Rear half of a toy robot's egg-shaped head, 112 wide, 93 high and 82 deep, which holds the loudspeaker. Datum in mm: the head's middle; X left, Y up, Z forward, seam at Z 0.
- Front half: four bosses at (±30, ±27) with 3.8 spigots ending at Z 7.2, drilled for 2.3 screws; a lip 1.4 wide enters 1.4 behind the seam.
- Neck spool along Y: hexagon 19 over its corners; the head's floor lies between its flanges, Y −46 to −42.
- Ear rings about X: 38 across, brims 41.6 across from X ±44 to ±45.3, with 2.4 wide keys at the seam.
- Crown panel: 41 wide, reaching Z −22.5; its tabs need a shelf at Y 37.6.
- Loudspeaker 28 across, rim 1.1 thick, facing back at Z −35.5; its clamp is screwed down at X ±19, Z −29.1.
- The head takes a 90 N upward pull.
- 100,000 a year.

The seam runs through the neck, ears and crown, so this half traps its share of them when the head is closed. None of them needs a screw of its own.

It is moulded in ABS with a 2 mm wall. The floor is 4 mm thick, fills the space between the neck's flanges and has half a hexagon cut in it, so it carries the pull and turns with the spool. Ribs stand behind the ears' brims, notched for their keys, and shelves carry the crown's tabs.

The loudspeaker drops into a ring of 28.3 mm bore. Behind it are 37 holes of 2.2 mm, or 140 mm² of opening, each too small for a finger.

Four tubes, 7.2 mm across, reach 8 mm past the seam to the front's bosses. Their screws go in from behind, out of sight of the face.

The model, in CadQuery:

```python
"""Head back."""

import math
import cadquery as cq

HANDS = (1, -1)  # left, right
HEAD_WALL = 2
RIB = 1.2
DRAFT = 1
BOSS_DRAFT = 0.6
GAP = 0.15
LEAD = 0.3
FAR = 50  # past every wall
PILOT_D, CLEAR_D, BOSS_D, WELL_D, TUBE_D = 1.9, 2.5, 4.6, 4.9, 7.2
SPIGOT_D, SPIGOT_H, SEAT = 3.8, 0.8, 2.4
HEAD_AXES = (56, 46.5, 41)
HEAD_SCREWS = [(x, y) for y in (27, -27) for x in (30, -30)]
HEAD_MEET = 8
LIP_IN = 1.25
LIP_W = 1.4
LIP_H = 1.4
LIP_FROM = (26, 30)
CROWN_HALF = 20.5
CROWN_FRONT = -25.5
CROWN_FROM = 28
CROWN_REAR = 22.5
CROWN = [(0, CROWN_FRONT), (11.5, -25), (14, -26.5), (19, -26), (CROWN_HALF, -1.5), (CROWN_HALF, 1.5), (19, 22), (0, CROWN_REAR)]  # from above
CROWN_SHELF = 37.6
EAR_R = 19
EAR_BRIM_R = 20.8
EAR_BRIM_X = 44
EAR_RIB, EAR_KEY_W, EAR_KEY_L = 1.1, 2.4, 1.4  # the rib behind the brim, and the keys that lie in its notches
SPEAKER_SEAT, GRILLE_D, GRILLE_RINGS = -35.5, 2.2, [(0, 1), (3.7, 6), (7.3, 12), (10.8, 18)]
CLAMP_SCREW_X = 19
CLAMP_SEAT = -29.1
CLAMP_PILOT = -36
NECK_RING_R = 14
NECK_KEY_R = 9.5
NECK_BOTTOM = -46
NECK_FLOOR = -42
SPEAKER_D = 28
SPEAKER_RIM_H = 0.6


def tan(angle):
    return math.tan(math.radians(angle))


def both_sides(corners):
    """An outline that is symmetric about Y, from its half on +X."""
    return [*corners, *((-x, y) for x, y in reversed(corners) if x)]


def flipped(corners, hand):
    return [(hand * x, y) for x, y in corners]


def oblong(x0, x1, y0, y1):
    return [(x0, y0), (x1, y0), (x1, y1), (x0, y1)]


def outline(corners, grow=0):
    """The corners (x, y) of an outline, set out by grow."""
    spots = [cq.Vector(x, y, 0) for x, y in corners]
    hand = math.copysign(1, sum(a.cross(b).z for a, b in zip(spots, spots[1:] + spots[:1])))
    moved = []
    for k, here in enumerate(spots):
        before = (here - spots[k - 1]).normalized()
        after = (spots[(k + 1) % len(spots)] - here).normalized()
        out = (before + after).cross(cq.Vector(0, 0, hand)).normalized()
        spot = here + out * (grow / math.cos(before.getAngle(after) / 2))
        moved.append((spot.x, spot.y))
    return moved


def prism(corners, z0, z1, grow=0, draft=DRAFT):
    """An outline that has its size at z0 and narrows toward z1 by the draft; a negative draft widens it."""
    return (
        cq.Workplane("XY", origin=(0, 0, z0))
        .polyline(outline(corners, grow)).close()
        .workplane(offset=z1 - z0)
        .polyline(outline(corners, grow - abs(z1 - z0) * tan(draft))).close()
        .loft(ruled=True)
    )


def turned(profile, at=(0, 0)):
    """A profile (radius, z) revolved about the upright through at."""
    return (
        cq.Workplane("XZ")
        .polyline(profile).close()
        .revolve(360, (0, 0, 0), (0, 1, 0))
        .translate((at[0], at[1], 0))
    )


def post(d, at, tip, root, draft=BOSS_DRAFT):
    """A round boss: d across at its tip, and thicker toward its root."""
    r = d / 2
    return turned([(0, tip), (r, tip), (r + abs(root - tip) * tan(draft), root), (0, root)], at)


def bore(d, at, mouth, floor, lead=LEAD, draft=0):
    """The room of a hole that is d across behind the lead-in at its mouth, and narrows by the draft."""
    way, r = math.copysign(1, floor - mouth), d / 2
    chamfered = [(r + lead + 0.1, mouth - 0.1 * way), (r, mouth + lead * way)] if lead else [(r, mouth - 0.1 * way)]
    return turned([(0, mouth - 0.1 * way), *chamfered, (r - abs(floor - mouth) * tan(draft), floor), (0, floor)], at)


def dome(a, b, c):
    """The rear half of an ellipsoid with these half axes, its poles on X cut off."""
    x, y = math.cos(math.radians(6)), math.sin(math.radians(6))
    ball = (
        cq.Workplane("XY")
        .moveTo(x, y)
        .threePointArc((0, 1), (-x, y))
        .lineTo(-x, 0)
        .lineTo(x, 0)
        .close()
        .revolve(200, (0, 0, 0), (1, 0, 0))
        .rotate((0, 0, 0), (1, 0, 0), 170)
    )
    stretched = ball.val().transformGeometry(cq.Matrix([[a, 0, 0, 0], [0, b, 0, 0], [0, 0, c, 0], [0, 0, 0, 1]]))
    half = cq.Workplane("XY").box(1.98 * a, 3 * b, 2 * c).translate((0, 0, -c))
    return cq.Workplane(obj=stretched).intersect(half)


def rib(corners, tip=1):
    """A rib or pad that runs from its tip to the wall of the half shell."""
    return prism(corners, tip, -FAR, draft=-BOSS_DRAFT)


def boss(at, tip, d=BOSS_D):
    """A round boss that runs from its tip to the wall of the half shell."""
    return post(d, at, tip, -FAR)


def well(at, meet):
    """The socket on whose floor a spigot bears, the screw's clearance hole and the well for its head."""
    socket, deep, wide = SPIGOT_D / 2 + 0.1, SPIGOT_H, WELL_D / 2
    profile = [(0, -0.1), (socket + 0.3, -0.1), (socket, 0.2), (socket, deep), (CLEAR_D / 2, deep), (CLEAR_D / 2, SEAT), (wide, SEAT), (wide + FAR * tan(BOSS_DRAFT), FAR), (0, FAR)]
    return turned([(r, meet - z) for r, z in profile], at)


def head_skin(grow):
    return dome(*(half + grow for half in HEAD_AXES))


def head_lip(play, z0, z1):
    """The four arcs of the lip that locates the head's halves on each other, between crown, ears and neck."""
    a, b, _ = HEAD_AXES
    low = LIP_IN + LIP_W + play - tan(DRAFT)
    high = LIP_IN + LIP_W + play + (z1 + 1 - z0) * tan(DRAFT)
    inside = (
        cq.Workplane("XY", origin=(0, 0, z0 - 1))
        .ellipse(a - low, b - low)
        .workplane(offset=z1 - z0 + 2)
        .ellipse(a - high, b - high)
        .loft(ruled=True)
    )
    return (
        cq.Workplane("XY", origin=(0, 0, z0))
        .ellipse(a - LIP_IN + play, b - LIP_IN + play)
        .extrude(z1 - z0)
        .cut(cq.Workplane("XY").box(2 * (LIP_FROM[0] - play), 3 * b, FAR))
        .cut(cq.Workplane("XY").box(3 * a, 2 * (LIP_FROM[1] - play), FAR))
        .cut(inside)
    )


def ear_hole():
    return cq.Workplane("YZ", origin=(-2 * FAR, 0, 0)).circle(EAR_R + GAP).extrude(4 * FAR)


def head_shell(bosses):
    """The half shell with neck, ear holes, and the opening and shelves for the crown panel."""
    neck = (
        cq.Workplane("XY")
        .polyline([(0, NECK_BOTTOM), (NECK_RING_R - 0.6, NECK_BOTTOM + 0.15), (NECK_RING_R - 0.6, NECK_FLOOR + 2), (0, NECK_FLOOR + 2)])
        .close()
        .revolve(180, (0, 0, 0), (0, 1, 0))
    )
    room = head_skin(-HEAD_WALL).cut(rib(oblong(-FAR, FAR, -FAR, NECK_FLOOR)))
    for hand in HANDS:
        room = room.cut(rib(flipped(oblong(EAR_BRIM_X - EAR_RIB - 0.4, EAR_BRIM_X - 0.4, -FAR, FAR), hand)))  # behind the ear's brim
        room = room.cut(rib(flipped(oblong(CROWN_HALF + 0.6, FAR, CROWN_SHELF - HEAD_WALL, CROWN_SHELF), hand)))
    for solid in bosses:
        room = room.cut(solid)

    shell = head_skin(0).union(neck).cut(room).cut(ear_hole())
    notch = oblong(EAR_BRIM_X - 2 * EAR_KEY_L, EAR_BRIM_X, -EAR_BRIM_R - 0.3, EAR_BRIM_R + 0.3)
    for hand in HANDS:
        shell = shell.cut(prism(flipped(notch, hand), 0, -(EAR_KEY_W / 2 + 0.1)))
    crown = prism(both_sides(CROWN), CROWN_FROM, FAR, GAP, BOSS_DRAFT).rotate((0, 0, 0), (1, 0, 0), -90)
    # hexagon that keys the neck collar
    key = cq.Workplane("XZ", origin=(0, NECK_FLOOR + 1, 0)).polygon(6, 2 * (NECK_KEY_R + GAP)).extrude(8)
    return shell.cut(crown).cut(key)


clamp_bosses = [(hand * CLAMP_SCREW_X, 0) for hand in HANDS]
rim = SPEAKER_SEAT + SPEAKER_RIM_H + 0.3
seat = (  # for the loudspeaker's rim
    boss((0, 0), rim, SPEAKER_D + 2 * RIB + 0.3)
    .cut(bore(SPEAKER_D + 0.3, (0, 0), rim, SPEAKER_SEAT))
    .cut(bore(SPEAKER_D - 2 * RIB, (0, 0), SPEAKER_SEAT, -FAR - 1, 0))
)
shell = head_shell([seat, *(boss(at, HEAD_MEET, TUBE_D) for at in HEAD_SCREWS),
                    *(boss(at, CLAMP_SEAT) for at in clamp_bosses)])
for at in HEAD_SCREWS:
    shell = shell.union(post(TUBE_D, at, HEAD_MEET, 0))
shell = shell.cut(head_lip(0.1, -LIP_H - 0.2, 1))
for at in HEAD_SCREWS:
    shell = shell.cut(well(at, HEAD_MEET))
for at in clamp_bosses:
    shell = shell.cut(bore(PILOT_D, at, CLAMP_SEAT, CLAMP_PILOT, draft=BOSS_DRAFT))
for radius, count in GRILLE_RINGS:  # sound holes
    shell = shell.cut(
        cq.Workplane("XY", origin=(0, 0, SPEAKER_SEAT))
        .polarArray(radius, 0, 360, count)
        .circle(GRILLE_D / 2)
        .extrude(-10)
    )

result = shell
```
